- Root of a hand pump's lever. It hangs on a swinging link and pushes the plunger up when the handle goes down.
- Datum: the link pin's axis; y toward the plunger, mm.
- Pins: 10 in diameter, at y = 0 (link) and y = 27 (plunger), with room for 19.05 between head and clip.
- Link: 7.94 thick, 20 wide, with an 8 long bush, end rounded about its pin.
- Plunger: a tongue 8 thick and 18 wide; its 25 mm body begins 20 above the pin.
- Swing: 45 degrees against the plunger, 38 against the link.
- Handle socket: box tube 20.6 x 34.9, joined 48 ahead of the link pin and rising 23.5 degrees from the line of the pins.
- Load: 400 N on the handle, 250 N m at the link pin.
- Quantity: 1,500 a year, for damp workshops.

The moment peaks at the link pin, exactly where an eye and a slot weaken the piece. I take 19.05 mm plate, the pins' grip, and match the socket's height of 34.9 mm. With an 8.6 mm slot and a 10 mm eye cut away, 250 N m gives 120 MPa there, easy for S355, which also welds well to the socket.

The slot leaves 0.3 mm each side of link and tongue. It is open above, below and at the plunger's end, because both neighbours lean up to 45 degrees in it. It stops 15 mm ahead of the link pin, 5 mm clear of the link.

The rear end is rounded about the plunger's pin at 17.5 mm, so it passes 2.5 mm under the plunger's body at every angle. The front is cut at half the handle's angle, a mitre for the weld. The profile is laser-cut, the slot milled, and each pair of eyes reamed in line.

CAD program (OpenSCAD, mm):

```openscad
// Lever fork. Measured from the link's pin.

$fn = 96;
eps = 0.01;

// A size of inch stock, in mm.
function inch(size) = 25.4 * size;

LEVER_ARM = 27;
PIVOT_D = 10;
FORK_W = inch(3 / 4);
FORK_H = inch(11 / 8);
FORK_SLOT = 8.6;
KINK = 48;
FORK_SLOT_END = -15;
FORK_SLOT_R = 4;
LEVER_RISE = 23.5;

mitre = FORK_H / 2 * tan(LEVER_RISE / 2);

// Round holes, to be cut from a profile.
module holes(d, places) {
    for (p = places)
        translate(p) circle(d = d);
}

// Side view: x along the lever, y up.
module profile() {
    difference() {
        union() {
            polygon([
                [-KINK - mitre, -FORK_H / 2],
                [LEVER_ARM, -FORK_H / 2],
                [LEVER_ARM, FORK_H / 2],
                [mitre - KINK, FORK_H / 2]
            ]);
            translate([LEVER_ARM, 0]) circle(d = FORK_H);
        }
        holes(PIVOT_D, [[0, 0], [LEVER_ARM, 0]]);
    }
}

// Slot between the prongs, with rounded corners at its closed end.
module slot() {
    translate([0, FORK_SLOT_END])
        offset(r = FORK_SLOT_R)
            translate([FORK_SLOT_R - FORK_SLOT / 2, FORK_SLOT_R])
                square([FORK_SLOT - 2 * FORK_SLOT_R, 3 * LEVER_ARM - 2 * FORK_SLOT_R]);
}

module fork() {
    difference() {
        rotate([90, 0, 90])
            linear_extrude(height = FORK_W, center = true)
                profile();
        linear_extrude(height = FORK_H + 2 * eps, center = true)
            slot();
    }
}

fork();
```
